The sweeping roller of a small robot vacuum needs a core that carries its rubber blades.

- Distances run along the roller's axis from its driven end. The end fittings' flanges bear on the core at 0 and 140 mm.
- A rubber sleeve with a 16 mm bore is bonded over the whole length.
- Each end fitting has a plug up to 8 mm long, bonded inside; its diameter will be made to suit the core.
- Speed 1,000 rpm; torque up to 0.2 N m, entering at one end.
- The floor presses on the blades with up to 3 N. The core may bend no more than 0.1 mm, or the roller shakes.
- Dust, hair and damp.
- 100,000 a year.

Nothing in this job asks for a shape that changes along its length, so extruded tube sawn to 140 mm does it without a mould. ABS takes glue well, and damp doesn't harm it.

The outside is 16 mm to fit the sleeve. A 2 mm wall leaves a 12 mm bore, wide enough for a stout plug.

Stiffness is the test. The second moment of area is π/64 x (16⁴ - 12⁴) = 2,200 mm⁴. With 3 N in the middle of 140 mm and a modulus of 2,200 MPa, it bends about 0.04 mm. The 0.2 N m torque gives a shear stress below 0.4 MPa.

The ends are square saw cuts, which the flanges cover.

CAD program (CadQuery, mm):

```python
"""Roller tube, along z. The driven end, the brief's 0, is at z = 72; the brief's 140 is at z = -68."""

import cadquery as cq

ROLLER_X0 = -68
ROLLER_X1 = 72
ROLLER_TUBE = (16, 2)

d, wall = ROLLER_TUBE
result = (
    cq.Workplane("XY", origin=(0, 0, ROLLER_X0))
    .circle(d / 2)
    .circle(d / 2 - wall)
    .extrude(ROLLER_X1 - ROLLER_X0)
)
```
